- Six of these carry the engine hood of an orchard machine; 240 are needed a year.
- Datum: the underside of the frame member it is fixed to, a steel hollow section with an upright side 250 mm high. Its corners are rounded to 16 mm, so the middle 218 mm of that side is flat.
- At 1000 mm above the datum it takes a horizontal arm that reaches out to the hood. Most arms are 60 mm square, two are 40 mm round.
- The hood weighs about 100 kg. In a jolt one post may take 500 N sideways at the arm.
- The hood should not visibly shake: less than 2 mm at the arm under that force.
- Engine heat, vibration, dust and rain.

The post is a cantilever. From the upper end of the frame member's flat side to the arm it stands free for 766 mm, so 500 N bends it with 383 N m. A 60 × 60 × 4 mm hollow section has 14.5 cm³, which gives 26 MPa. Stiffness matters more: 500 × 766³/(3 × 210,000 × 436,000) = 0.8 mm, inside the 2 mm.

The same width as the square arm brings the arm's upright walls over the post's own. The post's corners are rounded to 8 mm, so only the middle 44 mm of its face is flat, and under those walls a gap opens from 1 mm inside to 8 mm outside: the weld must fill it. The post starts 40 mm above the datum, so it lies against 194 mm of the member's flat side and has long welds there. It ends 10 mm above the square arm's upper edge, which leaves a ledge for that weld.

That makes it a straight piece of S355 tube, 1000 mm long, sawn square at both ends. One length serves all six places.

The part in CadQuery (millimetres):

```python
"""Hood post. z = 0 is its foot, 40 above the underside of the frame member; the sizes that end in _Z are heights above the ground."""

import cadquery as cq

RAIL_Z = 520
BRACE = 60
BRACE_T = 4
HOOD_POST_Z = RAIL_Z + 40
HOOD_BOLT_Z = 1520


def tube(w, h, wall, length):
    """A sawn hollow section along z, EN 10219."""
    outer = cq.Workplane("XY").rect(w, h).extrude(length).edges("|Z").fillet(2 * wall)
    inner = (
        cq.Workplane("XY")
        .rect(w - 2 * wall, h - 2 * wall)
        .extrude(length)
        .edges("|Z")
        .fillet(wall)
    )
    return outer.cut(inner)


HOOD_POST_L = HOOD_BOLT_Z + BRACE / 2 + 10 - HOOD_POST_Z

result = tube(BRACE, BRACE, BRACE_T, HOOD_POST_L)
```
